Under three buttons of a handheld game, one part must return each button, give it a click at less than 2 N and close a contact on the circuit board after 0.9 mm of travel, while it keeps dust off the contacts. Along one line the buttons stand at 26.6, 8.6 and −22.7 mm; their undersides are 2.7 mm above the board at rest and must be pressed upward without rattle. Pegs of 2.6 mm come down from the case at 17.6 and −7.5 mm to 0.7 mm above the board, and go on into holes in it as 1.6 mm pins. Each contact is closed by a conductive disc, 3 mm across and 0.5 mm thick, which this part carries. Each game has two: 200,000 a year.

Silicone can be spring, click and dust cover in one piece, so this is a compression-moulded sheet with three domes, and the conductive discs are cured into them.

Free, each dome stands 3.2 mm above the board. The button holds it down to 2.7 mm, and that 0.5 mm of preload stops rattle. The disc starts 1.4 mm up, so 0.9 mm of travel remains.

The click comes from a conical web that narrows from 5.8 to 3.4 mm and buckles. It is about 0.43 mm thick; in 50 Shore A silicone I estimate a peak of 1.4 N, to be tested.

The sheet is 61.3 × 12 mm and 0.8 mm thick, which leaves about 2.5 mm beside each web. The pegs pinch it by 0.1 mm, and 1.9 mm holes pass their pins. A groove 0.8 mm wide and 0.3 mm deep links the domes underneath, so air from a pressed dome can move to the others.

The model, in OpenSCAD:

```openscad
// End mat.

$fn = 96;

PLAY = 0.2;  // the disc's seat is smaller than the plunger by this a side; the sheet's holes for the domes are wider than DOME_D by this
FIRE_Y = -22.7;
PAIR_Y = 17.6;
PAIR_PITCH = 18;
STROKE = 0.9;
SEAT_Z = 8.9;
BOARD_T = 1;
BOARD_Z = 5.2;
MAT_T = 0.8;
MAT_W = 12;
MAT_R = 2;
DOME_D = 5.8;
PLUNGER_D = 3.4;
PRELOAD = 0.5;  // a cap at rest holds its dome down by PRELOAD
WEB = 0.55;  // the cone that buckles; WEB is taken level
WEB_FOOT = 0.5;
WEB_TOP = 2;
PILL_T = 0.5;
VENT_W = 0.8;
VENT_DEPTH = 0.3;
VENT_OFFSET = 2.2;
MAT_HOLE = 1.9;
END_PEG_YS = [PAIR_Y, -7.5];
BOARD_TOP = BOARD_Z + BOARD_T;
PILL_Z = STROKE + PRELOAD;  // above the board, with the dome free
ARROWS = [[PAIR_Y + PAIR_PITCH / 2, 0], [PAIR_Y - PAIR_PITCH / 2, 180]];
END_DOME_YS = [for (a = ARROWS) a[0], FIRE_Y];
domes = END_DOME_YS;
pegs = END_PEG_YS;

r = PLUNGER_D / 2;
foot = DOME_D / 2;
top = SEAT_Z + PRELOAD - BOARD_TOP;
slope = (WEB_TOP - WEB_FOOT) / (foot - r);
middle = (min(domes) + max(domes)) / 2;
span = max(domes) - min(domes);
eps = 0.01;

module dome() {
    rotate_extrude()
        polygon([
            [0, PILL_Z + PILL_T],
            [r - PLAY, PILL_Z + PILL_T],
            [r - PLAY, WEB_TOP],
            [r, WEB_TOP],
            [foot, WEB_FOOT],
            [foot, 0],
            [foot + WEB, 0],
            [foot + WEB - (MAT_T - WEB_FOOT) / slope, MAT_T],
            [r, WEB_TOP + WEB * slope],
            [r, top],
            [0, top],
        ]);
}

module sheet() {
    linear_extrude(MAT_T)
        difference() {
            translate([middle, 0])
                offset(r = MAT_R)
                    offset(delta = -MAT_R)
                        square([span + MAT_W, MAT_W], center = true);
            for (x = domes)
                translate([x, 0])
                    circle(d = DOME_D + PLAY);
            for (x = pegs)
                translate([x, 0])
                    circle(d = MAT_HOLE);
        }
}

module vent() {
    translate([middle - span / 2, -VENT_OFFSET - VENT_W / 2, -eps])
        cube([span, VENT_W, VENT_DEPTH + eps]);
}

difference() {
    union() {
        sheet();
        for (x = domes)
            translate([x, 0, 0])
                dome();
    }
    vent();
}
```
